The propeller of our small underwater vehicle needs a ring round it, to guard the blades and to take swirl out of the flow. The ring has to be carried from the tail collar ahead of the propeller.

Take the collar's aft face as datum and measure aft. The face is 43.6 mm across, with four holes for M3 screws at radius 18.3, at 45° to the vertical. A 16 mm nose stands 15 mm out of its middle. The blades sweep 106.5 mm diameter between 18 and 39 mm, and the propeller's 22 mm boss begins at 17.8. A 16 mm flange is already on the shaft when your part goes on, and the propeller must still come off aft afterwards.

Stay within the 124 mm hull line and 50 mm of the datum. Swirl torque is about 0.2 N m. Sea water, knocks from rocks and ropes; 50 a year.

A foil ring joined by vanes to a hub can be moulded or cast in one piece, but 50 a year don't pay for a mould. So I choose PA12 printed from powder: no mould, no supports, and tough enough for knocks.

The ring runs from 6 to 43 mm aft of the collar and is 122 mm across. Its inside stays at about 54.8 mm radius past the blades and out to the trailing edge. That leaves about 1.5 mm at the tips and lets the propeller out aft.

Four vanes, 4.3 mm at their thickest, stand ahead of the blades and clear them by at least 3 mm. They are skewed 6° against the swirl.

The hub fairs from the collar's 43.6 mm down to 22 mm and ends 16 mm aft, clear of the propeller's boss. Its 16.3 mm bore passes over the shaft's flange and centres on the collar's nose. The screw heads sink into 6.2 mm pockets, with 4 mm of nylon under them.

The part in CadQuery (millimetres):

```python
"""Duct. X runs forward from its trailing edge, Y to port, Z up; the collar's aft face, from which the brief measures aft, lies at x = 43."""

import math
import cadquery as cq


def polar(r, clock):
    """(y, z) at a radius and an angle from the top toward starboard."""
    return -r * math.sin(math.radians(clock)), r * math.cos(math.radians(clock))


DUCT_OUTSIDE = [(0, 56), (10, 59.2), (22, 61), (32, 60.8), (36, 59.9), (37, 58.8)]
DUCT_INSIDE = [(36, 57.6), (32, 56.1), (22, 54.9), (10, 54.8), (0, 54.8)]
DUCT_HUB_X, DUCT_HUB_R, DUCT_BORE, DUCT_SEAT_X = 27, 11, 8.15, 39  # conical hub, its bore, which passes over the shaft's flange, and the seat of its screws
VANES, VANE_T, VANE_SKEW = 4, 4, -6  # skewed against the propeller's swirl
VANE_ROWS = [(10, 35, 15.5), (57.5, 28.5, 13)]  # radius, middle x, chord
TIP_HOLES = [polar(18.3, 45 + 90 * k) for k in range(4)]  # M3 screws through duct and collar
COLLAR_FACE = 43
COLLAR_R = 21.8


def foil(place, lead, trail, thickness, edge=0.9):
    """A symmetric NACA section along the place's x, with a blunt trailing edge."""
    steps = [(1 - math.cos(math.pi * k / 10)) / 2 for k in range(1, 11)]
    side = [(lead + (trail - lead) * s, 5 * thickness * (0.2969 * s**0.5 - 0.126 * s - 0.3516 * s**2 + 0.2843 * s**3 - 0.1036 * s**4) + edge / 2 * s) for s in steps]
    points = [*side[::-1], (lead, 0), *[(x, -y) for x, y in side]]
    return cq.Workplane("XY").spline(points).close().val().moved(place)


def radial(x, r, clock=0):
    """A place on the hull whose z points outward."""
    return cq.Location((0, 0, 0), (1, 0, 0), clock) * cq.Location((x, 0, r))


duct = (
    cq.Workplane("XY")
    .spline(DUCT_OUTSIDE + DUCT_INSIDE)
    .close()
    .revolve(360, (0, 0, 0), (1, 0, 0))
)
hub = (
    cq.Workplane("XY")
    .moveTo(DUCT_HUB_X, DUCT_HUB_R)
    .radiusArc((COLLAR_FACE, COLLAR_R), 22)
    .lineTo(COLLAR_FACE, DUCT_BORE)
    .lineTo(DUCT_HUB_X, DUCT_BORE)
    .close()
    .revolve(360, (0, 0, 0), (1, 0, 0))
)
duct = duct.union(hub)

skew = cq.Location((0, 0, 0), (0, 0, 1), VANE_SKEW)
for k in range(VANES):
    sections = [foil(radial(x, r, 360 / VANES * k) * skew, chord / 2, -chord / 2, VANE_T) for r, x, chord in VANE_ROWS]
    duct = duct.union(cq.Workplane(obj=cq.Solid.makeLoft(sections)))

seats = cq.Workplane("YZ", origin=(DUCT_SEAT_X, 0, 0)).pushPoints(TIP_HOLES)
duct = duct.cut(seats.circle(1.7).extrude(5, both=True))
seats = cq.Workplane("YZ", origin=(DUCT_SEAT_X, 0, 0)).pushPoints(TIP_HOLES)
duct = duct.cut(seats.circle(3.1).extrude(-12))

result = duct
```
